- Covers the elbow pivot on the body side of a left prosthetic arm, where it rubs on clothing.
- Datum: the pivot axis on the side plate's outer face. X runs along the forearm, Y to its underside, Z out toward the body. These axes are left-handed: in right-handed CAD, draw to these numbers and then mirror the part in Z.
- The aluminium side plate is 4 mm thick, with a round end 21 mm across. From there it leads into the forearm as a tongue, which from X = 29 lies between Y = 2 and 18. On it lie a washer, 15 x 1.2 mm, and an M5 button head, 9.5 mm across and 2.75 mm high.
- The elbow's flat cheek lies at Z = -4.5 and turns 130° against the plate; don't touch it. From 14.5 mm up the arm from the axis, the elbow has a round rim that rises to Z = 0.5; at full flexion the cover passes over it.
- The forearm shell begins at X = 24, between Y = -10 and 11. Toward the underside its edge runs back through X = 18, Y = 11.3 to X = 5, Y = 19.8. Its skin is at Z = 3.5 at its highest, near Y = 3, and falls to 2.8 at Y = -10 and to 1.3 at the far end of that edge. Run into it flush.
- Stay below Z = 7. No visible screws. 60 a year.

What the cover must hide is 3.95 mm high, and clothing slides over it, so I want a low, round boss that runs out into the forearm. Sintered PA12 gives this free shape without a mould at 60 a year.

The boss is 27 mm across and 5.5 mm high, with a 4.8 mm edge radius. Inside, stepped pockets follow plate, washer and screw head. Over the head 1.3 mm of nylon is left.

A skirt reaches down round the plate's end to 0.7 mm from the elbow's cheek, so it hides the gap without rubbing. Toward the hand, the boss narrows and drops to 2.95 mm, so it sinks into the level of the shell's skin, and ends 0.3 mm before X = 24. Round its end, a corner fills the room up to the shell's edge, the slanting one on the underside too.

The top follows the skin all along the joint, to within 0.1 mm. A flat top at 3.5 mm would stand 0.6 mm proud near Y = -9 and 2.2 mm, with a sharp edge, at the corner near X = 5, Y = 19.8. The corner's underside is at Z = 0.1, which leaves a 1.3 mm wall at its thin end; at 0.6 it would be 0.8 mm. Its free edge on top is rounded by 0.5 mm, and along the underside it keeps a gap of 0.3 mm to the shell.

At full flexion the cover's upper edge, toward Y = -11, passes over the elbow's round rim. With its underside at Z = 0.6 it would clear the rim by only 0.1 mm, and sintered parts vary by more. So the underside there, outside skirt and land, is at Z = 1.1 and clears the rim by 0.6 mm.

The underside has a flat land 0.1 mm off the plate for adhesive. The cover carries no load, so a bond is enough and the outside stays free of screws.

CAD program (CadQuery, mm):

```python
"""Inner pivot cover.

It is drawn for the outer side and mirrored at the end. The origin is on the pivot axis in the middle of the elbow,
and Z points away from the body: the brief's Z is -38 - Z of the finished part.
"""

import cadquery as cq

SIDE_Z = 34
SIDE_T = 4
BOSS_R, BOSS_TOP, BOSS_ROUND, ARM_END, ARM_TOP = 13.5, 43.5, 4.8, 24, 40.95
BOSS_BLEND = [(4, -12.9, 12.9, 43.5, 4.3), (9, -11.1, 12, 43.2, 2.8), (16, -10.4, 10, 42.5, 1.4)]  # the boss runs out along the arm: x, y0, y1, top, radius of its edges


def disc(d, z0, z1):
    return cq.Workplane("XY", origin=(0, 0, z0)).circle(d / 2).extrude(z1 - z0)


def prism(corners, z0, z1):
    """The outline through corners (x, y), drawn from z0 to z1."""
    return cq.Workplane("XY", origin=(0, 0, z0)).polyline(corners).close().extrude(z1 - z0)


def section(x, y0, y1, z0, z1, r):
    """A wire across the arm at x, with its two top corners rounded."""
    return (
        cq.Workplane("YZ", origin=(x, 0, 0))
        .moveTo(y0, z0)
        .lineTo(y1, z0)
        .lineTo(y1, z1 - r)
        .tangentArcPoint((y1 - r, z1), relative=False)
        .lineTo(y0 + r, z1)
        .tangentArcPoint((y0, z1 - r), relative=False)
        .close()
        .val()
    )


CORNER = [(ARM_END - 0.3, -9.4), (ARM_END - 0.3, 10.7), (17.9, 11), (4.9, 19.5), (-3, 10)]  # x, y; 0.3 off the forearm shell's edge
SKIN = [(-14, 40.1), (-10, 40.78), (-4, 41.33), (3.5, 41.5), (11, 41.3), (15.5, 40.6), (19.8, 39.3), (22, 38.4)]  # y, z of the forearm shell's skin along the joint


def skin_corner(z):
    """Fills the room along the forearm shell's edge, from z up to the level of its skin."""
    skin = (
        cq.Workplane("YZ", origin=(-10, 0, 0))
        .spline(SKIN)
        .lineTo(SKIN[-1][0], 30)
        .lineTo(SKIN[0][0], 30)
        .close()
        .extrude(40)
    )
    return (
        prism(CORNER, z, 45)
        .intersect(skin)
        .edges(cq.selectors.BoxSelector((-2, 5, z + 1), (4, 25, 45)))
        .fillet(0.5)  # the free edge on top
    )


def make_pivot_cover():
    top = SIDE_Z + SIDE_T + 0.1
    under, rows = top + 0.5, [(0, -BOSS_R, BOSS_R, BOSS_TOP, BOSS_ROUND), *BOSS_BLEND, (ARM_END - 0.3, -10, 8, ARM_TOP, 0.8)]
    arm = cq.Solid.makeLoft([section(x, y0, y1, under, z, r) for x, y0, y1, z, r in rows])
    boss = (
        cq.Workplane("YZ")
        .moveTo(0, under)
        .lineTo(BOSS_R, under)
        .lineTo(BOSS_R, BOSS_TOP - BOSS_ROUND)
        .tangentArcPoint((BOSS_R - BOSS_ROUND, BOSS_TOP), relative=False)
        .lineTo(0, BOSS_TOP)
        .close()
        .revolve(180, (0, 0, 0), (0, 1, 0))
    )
    return (
        cq.Workplane(obj=arm)
        .union(boss)
        .union(disc(2 * BOSS_R - 0.2, SIDE_Z + 0.2, under))
        .union(skin_corner(top))
        .union(prism([(4, -8), (22, 2), (22, 10), (6, 12)], top, top + 1))  # bonded to the side plate
        .cut(prism([(5, -13.5), (24, -13.5), (24, 2)], 0, top + 1))  # room for the elbow's rim at full flexion
        .cut(disc(21.6, 0, top))
        .cut(disc(15.6, 0, top + 1.4))
        .cut(disc(10.2, 0, top + 4.1))
        .cut(prism([(3, -10.5), (20, -2.5), (20, 25), (-4.5, 15), (-4, 0)], 0, top))
    )


result = make_pivot_cover().mirror("XY")
```
